Sixteen battery cells stand in a row with their metal cases pressed together, and each case needs an insulating cover over its floor, its four sides and the edge of its lid. The case measures 173.06 x 71.5 mm with 3.5 mm upright corners and floor edges rounded to 2.2 mm, and its lid's top edge, rounded to 0.3 mm, lies 204 mm above its underside; the bay allows 173.7 x 71.7 mm in plan, and a label of 171.1 x 69.5 mm, stuck centrally on the lid afterwards, has to overlap the cover all round. It works indoors at 0 to 45 °C for ten years under a 3 kN clamp across the broad faces, must let the cell be lifted straight up out of the row, and is needed 2,000,000 times a year.

On the broad faces the bay leaves (71.7 - 71.5) / 2 = 0.1 mm a side, room for one layer of thin film and no seam. I therefore die-cut one sheet of 0.075 mm self-adhesive polyester and fold it round the case from below.

The laps go on the narrow faces, where there is 0.32 mm a side. The sheet's edges lap there by 15 mm, and the ends of the floor fold up 42 mm over the laps. Three layers at 0.085 mm, each with its 0.01 mm of adhesive, make 0.255 mm. The flaps narrow from 64.5 to 47 mm, and the corners are pleated shut. The folds under the floor have a 1.2 mm inside radius, tighter than the case's 2.2 mm edge, so the film bridges a small hollow there and stands out no further than on the floor and sides.

At the top the film turns 3.5 mm in over the lid, so the label overlaps it by 2.5 mm all round.

The clamp presses with 3,000 / (173 x 204) = 0.085 MPa. A 0.1 mm film would fill the bay with nothing to spare, and the 0.01 mm of adhesive against the case would come on top: the covered case would then measure 173.72 x 71.72 mm, 0.02 mm too much both ways. The film is therefore 0.075 mm thick. With the same adhesive that gives 173.06 + 6 x 0.085 = 173.57 mm by 71.5 + 2 x 0.085 = 71.67 mm, which leaves 0.13 mm and 0.03 mm in the bay. So little is left that the overall size and the pleated corners are to be gauged on samples.

The model, in FreeCAD:

```python
"""Wrap."""

import FreeCAD as App
import Part
from FreeCAD import Vector

FILM, LAYER = 0.075, 0.085  # bare, and with its adhesive; the adhesive against the case isn't drawn
LAP, RAMP, FOLD_R, TOP_R = 15, 0.5, 1.2, 0.3
FLAP_W, FLAP_H, FLAP_FOLD = 47, 42, 10
CAN_L = 173.06
CAN_W = 71.5
CORNER_R = 3.5
LID_TOP = 204  # above the case's underside
WRAP = CAN_L, CAN_W, LID_TOP, CORNER_R, FOLD_R


def centred_box(length, width, height, z):
    """Box centred on the Z axis, standing on z."""
    return Part.makeBox(length, width, height, Vector(-length / 2, -width / 2, z))


def edges_at(shape, z):
    """The edges whose centres lie at height z."""
    return [e for e in shape.Edges if abs(e.CenterOfMass.z - z) < 1e-5]


def skin(length, width, height, corner, fold, top=0):
    """Film round a box, turned over its top edge if that has a radius."""
    boxes = []
    for grow in FILM, 0:
        tall = height + grow * (2 if top else 1)
        box = centred_box(length + 2 * grow, width + 2 * grow, tall, -grow)
        box = box.makeFillet(corner + grow, edges_at(box, tall / 2 - grow))
        box = box.makeFillet(fold + grow, edges_at(box, -grow))
        if top:
            box = box.makeFillet(top + grow, edges_at(box, tall - grow))
        boxes.append(box)
    outer, inner = boxes
    film = outer.cut(inner)
    if top:
        film = film.cut(centred_box(length - 2 * corner, width - 2 * corner, corner, height - corner / 2))
    return film.removeSplitter()


def prism(points, direction):
    """Closed polygon, extruded."""
    return Part.Face(Part.makePolygon(points + points[:1])).extrude(direction)


def folded_film(length, width, height, corner, fold, top=0):
    """One sheet, folded under the floor, pleated shut at the corners and lapped on both narrow faces."""
    end, flat = length / 2, width / 2 - corner

    # the floor's ends, folded up over the laps
    half = [(flat, -FILM), (flat, fold), (FLAP_W / 2, FLAP_FOLD), (FLAP_W / 2, FLAP_H)]
    outline = half + [(-y, z) for y, z in reversed(half)]
    flaps = skin(length + 4 * LAYER, width, height, corner, fold)
    flaps = flaps.common(prism([Vector(-length, y, z) for y, z in outline], Vector(2 * length, 0, 0)))
    flaps = flaps.removeSplitter()

    film = skin(length, width, height, corner, fold, top)  # the pleats are drawn one film thick
    gap = [(end + x, LAP / 2 + y) for x, y in ((0, 0), (FILM, 0), (FILM, RAMP), (0, RAMP))]
    under = [(end, LAP / 2 + RAMP), (end + LAYER, LAP / 2), (end + LAYER, -LAP / 2)]
    lap = under + [(x + FILM, y) for x, y in reversed(under)]
    # the rear edge climbs over the front one
    up = Vector(0, 0, height - top - fold)
    for side in 1, -1:
        film = film.cut(prism([Vector(side * x, y, fold) for x, y in gap], up))
        film = film.fuse(prism([Vector(side * x, y, fold) for x, y in lap], up)).removeSplitter()
    return film.fuse(flaps).removeSplitter()


result = folded_film(*WRAP, TOP_R)
Part.show(result)
```
